On top of a small wooden robot's torso sits a relay board that pupils wire up themselves, and this part carries it. It rests on the top edges of two side walls, each 2.5 mm thick and centred 10.65 mm from the centre line; each has one upright tab 7.5 mm long, slit for a 2.3 mm screw with a 5.5 mm head. Measured from the line through both tabs, the walls' edges run from 24 mm ahead to 19 mm behind. The relay board is 22 x 44 mm and reaches from 13.5 mm ahead to 30.5 mm behind. Its screw terminals lie 26 mm behind, where a child presses down with a screwdriver. The front wall's inner face is 24 mm ahead. The kit is cheap, sells 3,000 a year, and is put together without wet glue.

A flat plate is enough, so it is laser-cut from 2.5 mm MDF.

The terminals decide its length. They lie 7 mm behind the ends of the side walls, and a screwdriver's push there would bend a board that hung free. The deck therefore runs back to 29.5 mm behind the tab line, past the terminals at 26 mm. At the front it stops at 19 mm, 5 mm short of the front wall. That makes it 48.5 mm long. It is 44 mm wide, with 1 mm corners.

Two slots of 7.7 x 2.7 mm drop over the side walls' tabs with 0.2 mm of play. The 5.5 mm screw heads lap the slots by 1.4 mm on each side and draw the deck down onto the walls. The rest of the face stays whole, so the relay board can be stuck down with a foam pad.

CAD program (CadQuery, mm):

```python
"""Deck."""

import cadquery as cq

T = 2.5
TAB_PLAY = 0.2
TAB = 7.5
BOX_X = 18.8
SIDE_X = BOX_X / 2
TAB_X = SIDE_X + T / 2
DECK_W, DECK_FRONT, DECK_Y = 44, -16.5, 2.5
DECK_REAR = 32  # under the relay board's terminals


def both(*points):
    """These points and their mirror images across x = 0."""
    return [(side * x, y) for side in (-1, 1) for x, y in points]


deck = (
    cq.Workplane("XY")
    .moveTo(0, (DECK_FRONT + DECK_REAR) / 2 - DECK_Y)
    .rect(DECK_W, DECK_REAR - DECK_FRONT)
    .extrude(T)
    .edges("|Z")
    .fillet(1)
)
slots = (
    cq.Workplane("XY")
    .pushPoints(both((TAB_X, 0)))
    .rect(T + TAB_PLAY, TAB + TAB_PLAY)
    .extrude(T)
)

result = deck.cut(slots)
```
